- A small panel on the front of a benchtop robot. It holds the operator's sockets and closes the opening behind them.
- The opening is 112 x 26 mm; its middle is the datum, x right and z up. Two M3 nuts sit in the front sheet at x = ±62, z = 0.
- Pendant socket: 25-pole D-sub, mounted from behind, at (20, 6). Its shell needs an opening of 42.5 x 11.4, and its M3 jack posts stand 47.04 apart.
- USB socket at (-47, 6): snaps into 13 x 11 in a 1 mm panel.
- Reset switch at (-50, -7): snaps into 8 x 6 in a 1 mm panel.
- Room on the front: up to x = 67, z from -20 to 19.
- Load: plugs pushed in and pulled by hand. Indoors, often touched.
- 200 a year.

The two snap-in units settle the thickness: their latches suit 1 mm. A flat 5052 sheet, laser-cut and anodised, does the job without any bending, with a third screw between the sockets, and the laser cuts all openings in one pass.

The plate is 132 x 32 mm with 2 mm corners, so it overlaps the opening by 10 mm at the ends and 3 mm above and below. Two screw holes of 3.4 mm lie in the end overlaps, and a third at x = -23, z = 0.

The pendant's jack posts are the awkward detail. As separate 3.2 mm holes they would leave only (47.04 - 3.2 - 42.5) / 2 = 0.67 mm of metal beside the socket's opening. I join them to it with one slot 3.2 mm high, whose round ends still locate the posts. The socket's flange still bears on the sheet at both ends, above and below the slot. USB and reset openings keep 4.5 mm between them.

The third screw is there for the pendant's plug. A tight 25-pole plug can take 80 N to pull. With the two end screws alone, the left one would take 80 x 42 / 124 = 27 N, which gives 27 x 55.5 = 1500 N mm where the socket's flange begins. On 32 x 1² / 6 = 5.3 mm³ that is about 280 MPa, and 5052-H32 yields at about 190. The third screw takes 80 x 42 / 85 = 40 N, but only 16.5 mm from the flange, which brings the stress at the same place down to about 120 MPa.

That screw needs something to hold in. I ask the front sheet's designer to keep a web 18 mm wide across the opening at x = -23, with a third M3 nut at z = 0. The web clears the USB opening by 8.5 mm and the pendant socket's flange by 7.5 mm. Until the front sheet has it, only the two end screws hold, and the plate is too weak for the pendant's plug; it should not be made before that is settled.

The model, in CadQuery:

```python
"""Connector plate. The middle of the opening lies at (218, 34); x runs right, y up and z out to the front, and the plate's back is at z = 0."""

import cadquery as cq

CLEAR = {3: 3.4, 4: 4.5, 5: 5.5, 6: 6.6, 8: 9}  # ISO 273, medium
BLANK_T = 1
PORTS_AT = (218, 34)
PORTS = (132, 32)
PORTS_SCREWS = 124
WEB_SCREW_X = 195  # the third screw, in the front sheet's web between the sockets; it takes the pull of the pendant's plug
PENDANT_AT, PENDANT_SCREWS, USB_AT, RESET_AT = (238, 40), 47.04, (171, 40), (168, 27)  # D-sub 25 after IEC 60807
PENDANT_CUT = (42.5, 11.4)
JACK_HOLE = 3.2
USB_CUT = (13, 11)
RESET_CUT = (8, 6)


def span(size, middle=0):
    return middle - size / 2, middle + size / 2


def block(at, size, r):
    """A block as thick as the plate, with its middle at (x, y) and rounded corners."""
    return cq.Workplane("XY", origin=(*at, 0)).rect(*size).extrude(BLANK_T).edges("|Z").fillet(r)


plate = (
    block(PORTS_AT, PORTS, 2)
    .cut(block(PENDANT_AT, PENDANT_CUT, 1))
    .cut(block(USB_AT, USB_CUT, 1))
    .cut(block(RESET_AT, RESET_CUT, 1))
    .faces(">Z")
    .workplane(origin=(0, 0, BLANK_T))
    .pushPoints([PENDANT_AT])
    .slot2D(PENDANT_SCREWS + JACK_HOLE, JACK_HOLE)
    .cutBlind(-BLANK_T)
    .pushPoints([(x, PORTS_AT[1]) for x in (*span(PORTS_SCREWS, PORTS_AT[0]), WEB_SCREW_X)])
    .circle(CLEAR[3] / 2)
    .cutBlind(-BLANK_T)
)

result = plate
```
